- Shuts one end of a spray pipe for good.
- Pipe: aluminium, 28 mm outside, 1.5 mm wall.
- A 2 mm side sheet stands 5 mm beyond the pipe's end and will be welded to the plug's outer face; the plug has to bridge that gap.
- Working pressure 10 bar, tested at 15 bar.
- The joint must be tight all round before the side sheet hides it, and must leave no crevice that holds water.
- Outside of the pipe stays flush, since a rolled hood lies against it.
- Two pipe ends a machine: 600 a year.

A permanent, crevice-free joint on an aluminium pipe means a weld, so the plug is 6061 and turned from bar. It butts against the pipe's end and is welded through the full thickness of the wall. A 24.7 mm spigot, 4 mm long, would centre it in the 25 mm bore, but would leave a gap of 0.15 mm, up to 4 mm deep, which is open to the water in the pipe and holds it; so a clamp centres the plug until it is tacked. The plug has the pipe's own 28 mm and is 5 mm long, so it ends at the side sheet, and the weld around it can be dressed flush.

The inside is hollowed to 25 mm, 2 mm deep, which leaves the pipe's own 1.5 mm of wall at the joint. Its edges stay square, so that the whole wall meets the pipe's. A solid plug would draw more heat than the 1.5 mm pipe, and the weld could take on one side only.

The end wall is 3 mm thick. The 1.5 mm wall around it hardly clamps its edge, so at 15 bar it sees up to 1.24 × 1.5 × 12.5² / 3² = 32 MPa, which is low, and the weld holds 1.5 × 491 mm² = 740 N.

The part in CadQuery (millimetres):

```python
"""Manifold plug. Butt-welded all round to the end of the bare pipe and dressed flush, so that no seam of hood or side sheet has to be watertight"""

import cadquery as cq

MANIFOLD_D = 28
PLUG_RIM, PLUG_HOLLOW = 5, (25, 2)  # on each end of the manifold; the hollow is as wide as the pipe's bore

plug = (
    cq.Workplane("XY")
    .circle(MANIFOLD_D / 2)
    .extrude(PLUG_RIM)  # square edges for the butt weld
    .faces("<Z")
    .workplane()
    .hole(*PLUG_HOLLOW)
)

result = plug
```
